A welding robot's head turns on a fixed base, and fitters need a mark on the base that shows by eye where its zero is. The mark stands on a milled round seat, 26 mm across, with an M6 thread right through the 10 mm wall in its middle. The seat's centre is 257 mm from the turning axis. The head's rim has a radius of 241 mm and passes 39 to 59 mm above the seat; the mark must reach into that band and never touch the rim. A 6 mm hole through the rim, 228 mm from the axis, lies between the axis and the seat's centre, in line with both, when the head is at zero. The mark carries no load but the odd knock, in spatter and dust. We need 1,500 a year.

The mark has to stand beside the rim, so a plain post will do, turned from C45 bar and blackened. It is 50 mm high, which puts its top in the middle of the rim's band. At 22 mm across it fits the 26 mm seat and stays 257 − 11 − 241 = 5 mm clear of the rim.

One M6 × 50 screw down the middle holds it. The hole is 6.6 mm for 42 mm, then opens to 11 mm for the last 8, so the 6 mm high screw head lies below the top. That leaves 8 mm of screw in the base's thread. Both outer edges have a 1 mm chamfer.

The part in OpenSCAD (millimetres):

```openscad
// Zero post.

$fn = 96;

clear_6 = 6.6;

diameter = 22;
height = 50;
head_diameter = 11;
head_station = 42;
edge = 1;  // chamfer on every proud corner, but none in bores of 12 mm or less

eps = 0.01;

module zero_post() {
    difference() {
        union() {
            cylinder(h = edge, r1 = diameter / 2 - edge, r2 = diameter / 2);
            translate([0, 0, edge])
                cylinder(h = height - 2 * edge, d = diameter);
            translate([0, 0, height - edge])
                cylinder(h = edge, r1 = diameter / 2, r2 = diameter / 2 - edge);
        }
        translate([0, 0, -eps])
            cylinder(h = height + 2 * eps, d = clear_6);
        translate([0, 0, head_station])
            cylinder(h = height - head_station + eps, d = head_diameter);
    }
}

zero_post();
```
